- Hangs a mains power supply behind a printer's upright and encloses its wiring.
- Datum: the supply's back face, at mid-width, at its lower end. X out of that face, Y to the rear, Z up.
- Supply: 50 × 98 × 160, 0.56 kg. M4 threads at Y ±25, Z 20 and 140; no screw may enter deeper than 4. Bare terminals at the lower end.
- Upright: 40 wide, rear face at Y −57, centre at X 24.5, with a vertical slot for M5.
- Two 6.8 cords come from below and need strain relief.
- A flat plastic cover closes the wiring from +X. It laps the supply up to Z 24; M3 screws at Y −40 and 36, Z −20.
- Other cables pass at Y 57; a box stands below Z −88.
- Metal must be earthed. 800 a year.

A steel sheet can be bracket, enclosure and earth at once. I take 1.5 mm: an M4 × 5 screw then enters the supply by 3.5, while 1 mm sheet would use up the whole 4.

The back panel is 110 wide and reaches 30 below the supply, which makes a wiring bay. Its front flange, 52 deep, runs the full height and bolts to the upright at Z 45 and 130. It stands 6.5 off the supply, so the M5 heads fit between, and the supply slides in from above afterwards.

Rear flange, floor and a lip 16 high close the bay, with corner seams of 0.25; the gaps beside the supply, 6.5 at most, keep fingers out. The rear flange stops at Z 24, where the cover ends. The floor has two flatted 12 mm holes for cord bushings and one for an earth stud, whose place is masked when the part is powder coated. Clinch nuts in the lip take the cover.

CAD program (CadQuery, mm):

```python
"""Supply holder. Origin: the supply's. Under the terminals it forms a wiring bay with closed corners, which is open toward +X until its cover is on."""

import math
import cadquery as cq

X, Y, Z = cq.Vector(1, 0, 0), cq.Vector(0, 1, 0), cq.Vector(0, 0, 1)
CLEAR = {2: 2.6, 2.5: 2.9, 3: 3.4, 4: 4.5, 5: 5.5, 8: 8.5}  # clearance holes
COVER = 1.5
CLINCH = {3: (4.2, 6.3, 1.5), 4: (5.4, 7.9, 2)}  # self-clinching nuts: hole, body, height
BAR = 40
UPRIGHT_X = 275
CORD_HOLE = 12
CORD_FLATS = 10.8
SUPPLY, SUPPLY_AT, SUPPLY_HOLES = (50, 98, 160), (-299.5, 77, 215), (50, 120)
HOLDER_DEEP, HOLDER_LOW, SUPPLY_SCREWS, SUPPLY_PORTS = 52, 185, (260, 345), [(30, 5), (30, 32)]
SUPPLY_STUD = (30, -30)
BAY_TOP = 24
BAY_LIP = 16
BAY_SCREWS = (-40, 36)
BAY_SCREW_Z = -20
SEAM = 0.25  # at the closed corners of what holds mains wiring


def block(x0, x1, y0, y1, z0, z1):
    return cq.Workplane("XY", origin=(x0, y0, z0)).box(x1 - x0, y1 - y0, z1 - z0, centered=False)


def fold(t, a, b, base, way, leg):
    """A bend along the outer corner a to b, from the panel that runs along base, with its flange along way."""
    a, b, normal = cq.Vector(*a), cq.Vector(*b), base.cross(way)
    r = 2 * t
    outer, inner = r - r * math.sqrt(0.5), r - t * math.sqrt(0.5)
    return (
        cq.Workplane(cq.Plane(origin=a, xDir=base, normal=normal))
        .moveTo(r, 0)
        .threePointArc((outer, outer), (0, r))
        .lineTo(0, leg)
        .lineTo(t, leg)
        .lineTo(t, r)
        .threePointArc((inner, inner), (r, t))
        .close()
        .extrude((b - a).dot(normal))
    )


BAY_FRONT, BAY_REAR, BAY_LOW, BAY_FACE = BAR / 2 - SUPPLY_AT[1], SUPPLY[1] / 2 + 4, HOLDER_LOW - SUPPLY_AT[2], HOLDER_DEEP - COVER

t, top, corner, ends = COVER, SUPPLY[2] - 5, 2 * COVER, (BAY_FRONT + COVER + SEAM, BAY_REAR - COVER - SEAM)

# back panel, with a relief above the short side
holder = (
    cq.Workplane("YZ", origin=(-t, 0, 0))
    .polyline([
        (BAY_FRONT + corner, BAY_LOW + corner),
        (BAY_REAR - corner, BAY_LOW + corner),
        (BAY_REAR - corner, BAY_TOP),
        (BAY_REAR - corner - t / 2, BAY_TOP),
        (BAY_REAR - corner - t / 2, BAY_TOP + t),
        (BAY_REAR, BAY_TOP + t),
        (BAY_REAR, top),
        (BAY_FRONT + corner, top),
    ])
    .close()
    .extrude(t)
)

# sides and floor
holder = (
    holder
    .union(fold(t, (-t, BAY_FRONT, BAY_LOW + corner), (-t, BAY_FRONT, top), Y, X, HOLDER_DEEP))
    .union(fold(t, (-t, BAY_REAR, BAY_LOW + corner), (-t, BAY_REAR, BAY_TOP), -Y, X, HOLDER_DEEP))
    .union(fold(t, (-t, BAY_FRONT + corner, BAY_LOW), (-t, BAY_REAR - corner, BAY_LOW), Z, X, HOLDER_DEEP - corner))
    .union(block(1.5 * t, BAY_FACE - corner, *ends, BAY_LOW, BAY_LOW + t))
)
for y in (BAY_FRONT, BAY_REAR - t):
    holder = holder.union(block(1.5 * t, BAY_FACE, y, y + t, BAY_LOW, BAY_LOW + corner))

# lip for the cover
holder = holder.union(fold(t, (BAY_FACE, ends[0], BAY_LOW), (BAY_FACE, ends[1], BAY_LOW), -X, Z, BAY_LIP))

supply_taps = (
    cq.Workplane("YZ", origin=(0, 0, SUPPLY[2] / 2))
    .rarray(*SUPPLY_HOLES, 2, 2)
    .circle(CLEAR[4] / 2)
    .extrude(-t)
)
supply_screws = (
    cq.Workplane("XZ", origin=(0, BAY_FRONT, 0))
    .pushPoints([(-UPRIGHT_X - SUPPLY_AT[0], z - SUPPLY_AT[2]) for z in SUPPLY_SCREWS])
    .circle(CLEAR[5] / 2)
    .extrude(-t)
)
bay_screws = (
    cq.Workplane("YZ", origin=(BAY_FACE, 0, 0))
    .pushPoints([(y, BAY_SCREW_Z) for y in BAY_SCREWS])
    .circle(CLINCH[3][0] / 2)
    .extrude(-t)
)
floor = cq.Workplane("XY", origin=(0, 0, BAY_LOW))
stud = floor.center(*SUPPLY_STUD).circle(2).extrude(t)
holder = holder.cut(supply_taps).cut(supply_screws).cut(bay_screws).cut(stud)

# For a strain relief bushing: round, with two flats.
for x, y in SUPPLY_PORTS:
    port = cq.Workplane("XY", origin=(x, y, BAY_LOW))
    flats = port.rect(CORD_HOLE + 1, CORD_FLATS).extrude(t)
    holder = holder.cut(port.circle(CORD_HOLE / 2).extrude(t).intersect(flats))

result = holder
```
